Three slot sensors on the side of a linear slide report its home and end positions. Something on the carriage has to break their beams. Positions: y from the slide's middle, z from its underside.
- Carriage: flat underside at z 54.5, out to y 71, with two M3 threads at y 63.5, 30 apart along the slide.
- Sensors: slot 5 wide, centred on y 72, open at the top, floor at z 18.5, top of the body at z 27.5.
- The leading edges must be 48 apart, since the sensors are placed to suit.
- The slide's side wall reaches out to y 60. Its top is rounded and stands at z 49.4 at y 59, falling further out. The part must not touch it.
- It passes at 500 mm/s, opaque to infrared, in a dry hall with some grease.
- Quantity 1,200 a year.

The part only has to be opaque, straight and stiff enough not to swing into a sensor. A bent strip of sheet does that: laser-cut 304, 1.9 mm thick, with one square bend. It needs no coating that could chip in the slot.

The short leg is 14 wide and lies against the carriage's underside, with two 3.4 mm holes for the M3 screws. The long leg hangs from z 54.5 to z 21. It enters the slot by 6.5 mm and stays 2.5 mm above the floor.

Its outer face is at y 73, so the sheet runs in the middle of the 5 mm slot with about 1.5 mm on each side. That covers the play in the holes and the bend's tolerance.

The length is 48, with straight edges where they cross the beam, because these edges set the switching points. The free corners are rounded to 2 mm for the fitter's hands.

CAD program (CadQuery, mm):

```python
"""Flag."""

import cadquery as cq

CLEAR = {3: 3.4, 4: 4.5, 5: 5.5}  # clearance holes
UNDER_Z = 54.5
SHEET_T, SHEET_R, SHEET_CORNER = 1.9, 2, 2
FLAG_L = 48
FLAG_IN = 59
FLAG_OUT = 73
FLAG_LOW = 21
FLAG_HOLE_Y = 63.5
FLAG_PITCH = 30
FLAG_HOLES = [(end * FLAG_PITCH / 2, FLAG_HOLE_Y) for end in (-1, 1)]


def angle_section(leg, drop):
    """Sheet bent square: the outer corner is the origin, one leg runs to -u and the other to -v."""
    outer, inner = SHEET_R + SHEET_T, SHEET_T + SHEET_R
    return (
        cq.Workplane("YZ")
        .moveTo(-leg, 0)
        .lineTo(-outer, 0)
        .tangentArcPoint((0, -outer), relative=False)
        .lineTo(0, -drop)
        .lineTo(-SHEET_T, -drop)
        .lineTo(-SHEET_T, -inner)
        .tangentArcPoint((-inner, -SHEET_T), relative=False)
        .lineTo(-leg, -SHEET_T)
        .close()
    )


flag = (
    angle_section(FLAG_OUT - FLAG_IN, UNDER_Z - FLAG_LOW)
    .extrude(FLAG_L / 2, both=True)
    .edges("|Y and <Z")
    .fillet(SHEET_CORNER)
    .edges("|Z and <Y")
    .fillet(SHEET_CORNER)
    .copyWorkplane(cq.Workplane("XY"))
    .pushPoints([(x, y - FLAG_OUT) for x, y in FLAG_HOLES])
    .hole(CLEAR[3], 2 * SHEET_T)
)

result = flag
```
